- Carries one motor of a quadcopter; the same arm must fit all four corners.
- Datum: the inner clamp screw, x outward along the arm.
- Two flat plates grip it above and below, out to x = 15, with M2.5 screws at x = 0 and 10.5.
- The opposite arm meets it at the aircraft's centre line, which crosses the arm's axis at x = -13.3, at 64.5°. Neither may cross that line.
- Motor on top at x = 60: M2 threads on a 12 mm circle, at 45° to the arm. Spare motors use a 9 mm circle. A 4 mm retaining clip in the middle of the motor's underside must stay reachable.
- A wire cover with an 8.4 mm wide base lies on top from x = 18.5 to 41.8.
- Load: 100 N up or down at the motor, with no permanent bend.
- The propeller blows down on it.
- 600 a year.

Bending at the outer clamp hole decides this part. The arm is 9.6 mm wide there and the hole takes 2.7, so 6.9 mm is left. At 3.2 mm thick, 100 N × 49.5 mm ÷ 11.8 mm³ gives 420 MPa. 7075-T6 sheet yields at about 460, so it holds with a small margin; ordinary aluminium would not.

A flat part routed from sheet needs no tool, and its outline is symmetric, so one piece serves left and right. The root ends in a shallow point whose flanks lie parallel to the centre line in either position, 0.14 mm short of it.

Outside the clamp the arm narrows to 9 mm, just wider than the wire cover, to block little air. It widens to 15.6 mm under the motor. Four slots cover both screw circles, and a 4.6 mm hole gives access to the clip. A window behind the inner screw saves weight where bending has died down.

The model, in build123d:

```python
"""Arm."""

from math import radians, sin, tan
from build123d import *

ARM_T = 3.2
M2_CLEAR = 2.2
M25_CLEAR = 2.7
POST_Y = 12
ARM_L, ARM_ANGLE, ARM_W, NUT_S = 60, 64.5, 9, 10.5
MOTOR_PCD, SMALL_PCD, SHAFT_HOLE = 12, 9, 4.6  # M2 motor patterns
ARM_ROOT = POST_Y / sin(radians(ARM_ANGLE)) - 0.15  # left and right roots stop just short of the centre line
ROOT_WINDOW = (-7, 7.5, 5)  # lightens the root behind its inner screw: middle, length, width
ARM_OUTLINE = [(-ARM_ROOT, 0, 1), (-ARM_ROOT + 4.8 / tan(radians(ARM_ANGLE)), 4.8, 1), (15, 4.8, 10), (18, ARM_W / 2, 10), (42, ARM_W / 2, 10), (47.5, 3.8, 6), (54.5, 7.8, 5), (64.5, 7.8, 5), (71.5, 2.5, 2)]


def rounded(points):
    """A polygon of (x, y, corner radius)."""
    with BuildSketch() as shape:
        Polygon(*[p[:2] for p in points], align=None)
        for x, y, radius in points:
            if radius:
                fillet(shape.vertices().sort_by_distance((x, y, 0))[0], radius)
    return shape.sketch


def both_sides(half):
    """An outline that is symmetric about the x axis, from its left half."""
    return rounded(half + [(x, -y, r) for x, y, r in reversed(half) if y])


def motor_slots():
    with BuildSketch() as shape:
        with Locations((ARM_L, 0)):
            with PolarLocations((MOTOR_PCD + SMALL_PCD) / 4, 4, 45):
                SlotCenterToCenter((MOTOR_PCD - SMALL_PCD) / 2, M2_CLEAR)
    return shape.sketch


def root_window():
    with BuildSketch() as shape:
        with Locations((ROOT_WINDOW[0], 0)):
            SlotOverall(*ROOT_WINDOW[1:])
    return shape.sketch


ARM_HOLES = {M25_CLEAR: [(0, 0), (NUT_S, 0)], SHAFT_HOLE: [(ARM_L, 0)]}

with BuildPart() as arm:
    extrude(both_sides(ARM_OUTLINE), ARM_T)
    extrude(motor_slots(), ARM_T, mode=Mode.SUBTRACT)
    extrude(root_window(), ARM_T, mode=Mode.SUBTRACT)
    for d, places in ARM_HOLES.items():
        with Locations(*places):
            Hole(d / 2)

result = arm.part
```
